Each leg of a drone is nylon and is held by one M3 cap screw from below. The screw pulls with about 1 kN, and nylon slackens under such a load. Give the screw something else to pull against.

Heights are from the belly's underside, upward positive. The leg has a 5.4 mm bore from 0 down to a seat at −7 mm, and below that a bore 8.4 mm wide, open to the bottom. The belly cover carries the 5.4 mm bore on upward. At +17.5 mm the screw's thread begins, in a metal face that at two of the legs is only 4.2 mm across. The screw's head is 5.5 mm wide. The leg must be trapped and must come off again for repair. We fit 240 a year.

The screw's pull should run through metal from its head to the threaded face. I put a flanged aluminium tube round the screw. From the leg's seat to that face it is 7 + 17.5 = 24.5 mm long.

The tube is 5 mm outside, to slip through the 5.4 mm bores, and 3.2 mm inside for the M3 screw. Its smallest bearing is on the 4.2 mm face: 5.8 mm², so 1 kN gives 172 MPa. 6061-T6 yields at about 275 MPa and holds that.

The flange is 8 mm wide and 1 mm thick. It fits the 8.4 mm bore, carries the 5.5 mm head and traps the leg at its seat. The leg is held by the flange but doesn't bear the preload.

All of it is round, so it is turned, drilled and parted off from bar. A 0.3 mm chamfer at the top leads it into the bores.

The model, in FreeCAD:

```python
"""Leg sleeve. Takes the leg screw's pull, metal on metal, so that the nylon round it doesn't creep; z = 0 bears on the leg"""

import FreeCAD as App
import Part
from FreeCAD import Vector

BELLY_Z = 36  # underside of the fuselage
WAIST_Z = 66  # seam of belly cover and mid shell, underside of the frame
LEAD_IN = 0.3  # chamfer round the tube's top end
YOKE_H = 28
REAR_Z = WAIST_Z - YOKE_H / 2
YOKE_STEP = 1.5
LEG_SEAT = 7
LEG_TOP = REAR_Z + YOKE_STEP  # where the leg's sleeve meets the rear yoke, or a standoff of the frame
LEG_SLEEVE_D = 5
LEG_SLEEVE_BORE = 3.2
LEG_SLEEVE_L = LEG_TOP - BELLY_Z + LEG_SEAT
LEG_FLANGE_D = 8
LEG_FLANGE_T = 1

bore, r, flange = LEG_SLEEVE_BORE / 2, LEG_SLEEVE_D / 2, LEG_FLANGE_D / 2
sleeve = Part.makeCylinder(flange, LEG_FLANGE_T, Vector(0, 0, -LEG_FLANGE_T))
sleeve = sleeve.fuse([
    Part.makeCylinder(r, LEG_SLEEVE_L - LEAD_IN),
    Part.makeCone(r, r - LEAD_IN, LEAD_IN, Vector(0, 0, LEG_SLEEVE_L - LEAD_IN)),
]).removeSplitter()
sleeve = sleeve.cut(Part.makeCylinder(bore, LEG_SLEEVE_L + 3 * LEG_FLANGE_T, Vector(0, 0, -2 * LEG_FLANGE_T)))

result = sleeve
Part.show(result)
```
